Our photoresist dispense pump has two drives. In each, a motor plate hangs below the chassis plate on four posts, with a ball screw in the middle. Please design the post.

- Each end stands in a flat seat, Ø10 and 1.5 mm deep, with a Ø5.5 hole through its floor. The floors of the upper and lower seats are 87.3 mm apart.
- The posts stand at the corners of a 98 mm square. They may tilt the ball screw by 0.4 mrad at most. The four seats in either plate are level with each other within 0.01 mm.
- A stalled motor pushes its plate down with 880 N, shared by the four posts.
- The posts stand inside the pump's box, at 15 to 40 °C, with some solvent vapour.

We need 2400 a year.

Equal length matters more here than strength. A tilt of 0.4 mrad across 98 mm is 0.039 mm. The seats can use 0.01 at each end, so the four posts of a drive must be alike within about 0.02. They are faced one after another against the same stop and kept as a set.

The post is bright 6061-T6 bar, Ø10, and only its ends are turned. They are Ø9.88, because bar at its full Ø10 might not enter the seats. The turned length runs past the 1.5 mm depth of the seat.

Each end is tapped M5, 12 mm deep, so a screw can engage two diameters and still not reach the end of the thread. At a stall each post carries 880 / 4 = 220 N. The weakest section is the tapped end, with 57 mm²: 220 / 57 = 4 MPa. Aluminium is ample, and a thicker post would gain nothing.

CAD program (CadQuery, mm):

```python
"""Post."""

import cadquery as cq

M5 = (5, 0.8)
BOX_H = 146
BOX_T = 1.2
DECK_T, CHASSIS_T = BOX_T, 6
CHASSIS_Z = BOX_H - DECK_T - CHASSIS_T
FIT = 0.06  # play of a spigot in its register
POINT = 0.3  # length of a 118 degree drill's point, in diameters
MOTOR_Z = 47
PLATE_T = 7.5
PLATE_TOP = MOTOR_Z + PLATE_T
POST_D, POST_SINK, POST_TAP = 10, 1.5, 12
POST_L = CHASSIS_Z - PLATE_TOP + 2 * POST_SINK


def turned(*corners):
    """A round piece about Z, from the (radius, z) corners of its half section."""
    return cq.Workplane("XZ").polyline(corners).close().revolve(360, (0, 0), (0, 1))


def tapping(thread, depth):
    """A blind thread down from z = 0, drilled three pitches deeper."""
    d, pitch = thread
    drill = d - pitch
    bottom = -depth - 3 * pitch
    return turned(
        (0, 0),
        (d / 2, 0),
        (d / 2, -depth),
        (drill / 2, -depth),
        (drill / 2, bottom),
        (0, bottom - POINT * drill),
    )


r = POST_D / 2 - FIT
end = [(0, 0), (r - 0.4, 0), (r, 0.4), (r, 2 * POST_SINK - 0.5), (POST_D / 2, 2 * POST_SINK)]
tap = tapping(M5, POST_TAP)

result = (
    turned(*end, *[(x, POST_L - z) for x, z in end[::-1]])
    .cut(tap.rotate((0, 0, 0), (1, 0, 0), 180))
    .cut(tap.translate((0, 0, POST_L)))
)
```
